Please design the lower-leg cover for a standing robot figure, eight a year, the legs being mirror images.

Datum: the point where the leg's centre line meets the floor; heights run along the leg, x outward. Inside is a 30 mm square steel post with an M3 thread in its outer face at 361 mm. A 40 mm square ankle joint surrounds it up to 120 mm. The joint's bolts at 64 and 89 mm, with 10 mm heads, must stay in reach. A 9 mm cable runs 25 mm from the post's centre, behind it on one leg.

The thigh cover's lower edge is at 414 mm by the post, about 430 mm inside and 440 mm outside. A black knee cup, 122 × 100 mm at its foot, stands in the top from 372 mm. Trim blades 3 mm thick lie on the outside. The inner one has two 2.2 mm screws at 118 mm, 140° to either side of outward.

The cover slides on from below, before the ankle joint is fitted, and sees only touch, indoors.

The ankle bolts set the lower end: the shell stops at 101 mm, just above the upper bolt's head. From there it widens from about 75 mm to 172 mm across at 430 mm, and its top edge dips to 398 mm by the post, under the thigh cover.

It is sintered in PA12 with a 2.5 mm wall and painted, which gives the curved skin and its inner supports in one piece without a mould. Bulkheads at 150 and 369 mm have collars 18 mm high that slide on the post with 0.2 mm a side. The knee cup stands on the upper one. A single M3 screw there holds the shell, reached through a 7 mm hole in the skin.

Front and back are symmetrical, with a cable hole on each side, so the piece also fits the other leg when turned half round. Two 1.7 mm pilot holes take the inner blade's thread-forming screws.

The part in CadQuery (millimetres):

```python
"""Shin shell."""

import cadquery as cq

SKIN, GLUE = 2.5, 0.2  # wall of printed covers, bond line
CLEAR = {2: 2.3, 2.2: 2.5, 2.9: 3.3, 3: 3.4, 3.5: 4, 4: 4.5, 4.8: 5.3, 5: 5.5, 6: 6.6, 8: 9}  # clearance holes
PILOT = {2.2: 1.7, 2.9: 2.3, 3.5: 2.8}  # holes for thread-forming screws
TUBE = 30
SHIN = [(60, -32, 30, 30), (265, -62, 62, 54), (430, -81, 91, 68), (540, -86, 103, 74)]
SHIN_END = 101
BLADE_SCREW = (42, 140, 118)
SHIN_RIM = [(-100, 440), (-45, 407), (5, 398), (60, 417), (110, 470)]
SHIN_WEBS, COLLAR_H, WEB_T = (150, 369), 18, 3
LEG_LEAD_Y, LEG_LEAD_HOLE = 25, 11


def oval(rows, grow=0):
    """A limb lofted through oval sections."""
    sections = [
        cq.Workplane("XY", origin=((inner + outer) / 2, 0, z))
        .ellipse((outer - inner) / 2 + grow, deep + grow)
        .val()
        for z, inner, outer, deep in rows
    ]
    return cq.Workplane(obj=cq.Solid.makeLoft(sections))


COLLAR_HALF = TUBE / 2 + GLUE + WEB_T
SHIN_SCREW = (COLLAR_HALF, 0, SHIN_WEBS[1] + WEB_T - COLLAR_H + 7)


def webs(rows, heights):
    """Bulkheads with a square collar that slides on the post, and a cable hole at front and back; the upper one also has two windows."""
    plates = (
        cq.Workplane("XY")
        .pushPoints([(0, 0, z) for z in heights])
        .box(300, 300, WEB_T, centered=(True, True, False))
    )
    collars = (
        cq.Workplane("XY")
        .pushPoints([(0, 0, z + WEB_T - COLLAR_H) for z in heights])
        .box(2 * COLLAR_HALF, 2 * COLLAR_HALF, COLLAR_H, centered=(True, True, False))
    )
    windows = (
        cq.Workplane("XY", origin=(0, 0, heights[1]))
        .pushPoints([(-46, 0), (46, 0)])
        .circle(36 / 2)
        .extrude(WEB_T)
    )
    body = plates.intersect(oval(rows, -SKIN / 2)).union(collars)
    return body.cut(post_way()).cut(leads()).cut(windows)


def post_way():
    return (
        cq.Workplane("XY")
        .box(TUBE + 2 * GLUE, TUBE + 2 * GLUE, 1000, centered=(True, True, False))
        .edges("|Z")
        .fillet(2)
    )


def leads():
    return (
        cq.Workplane("XY")
        .pushPoints([(0, -LEG_LEAD_Y), (0, LEG_LEAD_Y)])
        .circle(LEG_LEAD_HOLE / 2)
        .extrude(1000)
    )


def key_way(place):
    """Lets a collar's screw through shell and trim"""
    return cq.Workplane("YZ", origin=place).circle(7 / 2).extrude(100)


def collar_screw(place):
    shank = cq.Workplane("YZ", origin=place).circle(CLEAR[3] / 2).extrude(-(WEB_T + 1))
    return shank.union(key_way(place))


below_rim = (
    cq.Workplane("XZ")
    .moveTo(*SHIN_RIM[0])
    .spline(SHIN_RIM[1:], includeCurrent=True)
    .lineTo(SHIN_RIM[-1][0], SHIN_END)
    .lineTo(SHIN_RIM[0][0], SHIN_END)
    .close()
    .extrude(700, both=True)
)

piece = (
    oval(SHIN)
    .cut(oval(SHIN, -SKIN))
    .union(webs(SHIN, SHIN_WEBS))
    .intersect(below_rim)
    .cut(collar_screw(SHIN_SCREW))
)
for s in (-1, 1):
    blade_hole = (
        cq.Workplane("YZ", origin=(BLADE_SCREW[0], 0, BLADE_SCREW[2]))
        .circle(PILOT[2.2] / 2)
        .extrude(-8)
        .rotate((0, 0, 0), (0, 0, 1), s * BLADE_SCREW[1])
    )
    piece = piece.cut(blade_hole)

result = piece
```
